Four posts join the front axle of a 150 kg field robot to its two upper rails. 80 are needed a year, all alike.

- Datum: the axle's flat top. The rail's flat underside, 40 mm wide, lies 153 mm above it.
- M8 screws come through axle and rail on the post's centre line and reach 20 mm into it from each end.
- Bracing plates lie flat against its outboard side, with M8 at 45 mm above the datum. On the front pair a second plate lies against the forward side, with M8 at 45 and 128 mm.
- Bumps and drive thrust together load a post with up to 2,200 N along its length, pushing or pulling.
- Outdoors: rain, mud and dust.

Everything this post needs is in a stock extrusion: flat sides, a slot on each for the bracing plates' nuts, and a core hole that takes an M8 thread. So it is a 153 mm length of 40 x 40 mm profile in 6063-T6, sawn square. Both ends are tapped 26 mm deep, which leaves 6 mm beyond the screws.

The section has about 720 mm², so 2,200 N gives 3.1 MPa. Strength doesn't decide the size; the 40 mm rail does, because the post then seats across its full width.

The slots run the whole length, so the plates' screws need no cross holes, and one part serves left, right, front and rear. The saw cut matters most: unequal lengths would twist the frame as the screws are tightened.

CAD program (CadQuery, mm):

```python
"""Post."""

import cadquery as cq

DECK_OF_LEG = {"front": 615, "rear": 570}  # underside of the leg housing above the soil
BAR, SLOT, SLOT_LIP, SLOT_DEEP, SLOT_WIDE, BAR_CORE = 40, 8.2, 4.5, 12.2, 20, 6.8
BAR_THREAD = 26
RAIL_Z = 928
SHEAR_T = 5
BOX_H = 95


def corners(x, y):
    return [(i * x, j * y) for i in (-1, 1) for j in (-1, 1)]


FRONT_BAR_Z = DECK_OF_LEG["front"] + BOX_H + BAR / 2
RAIL_LOW = RAIL_Z - BAR / 2
POST_L = RAIL_LOW - FRONT_BAR_Z - BAR / 2 - SHEAR_T


def bar(length):
    """A length of profile from z = 0."""
    half, floor = BAR / 2, BAR / 2 - SLOT_DEEP
    slot = [(half, SLOT / 2), (half - SLOT_LIP, SLOT / 2), (half - SLOT_LIP, SLOT_WIDE / 2), (floor + 4, SLOT_WIDE / 2), (floor, SLOT_WIDE / 2 - 4)]
    groove = cq.Workplane("XY").polyline(slot + [(x, -y) for x, y in slot[::-1]]).close().extrude(length)
    pockets = (
        cq.Workplane("XY")
        .pushPoints(corners(half - 5, half - 5))
        .rect(6, 6)
        .extrude(length)
        .edges("|Z")
        .fillet(1)
    )
    body = cq.Workplane("XY").rect(BAR, BAR).extrude(length).edges("|Z").fillet(2)
    for angle in (0, 90, 180, 270):
        body = body.cut(groove.rotate((0, 0, 0), (0, 0, 1), angle))
    core = cq.Workplane("XY").circle(BAR_CORE / 2).extrude(length)
    return body.cut(pockets).cut(core)


length = POST_L

result = (
    bar(length)
    .faces(">Z")
    .workplane(origin=(0, 0, length))
    .hole(8, BAR_THREAD)
    .faces("<Z")
    .workplane(origin=(0, 0, 0))
    .hole(8, BAR_THREAD)
)
```
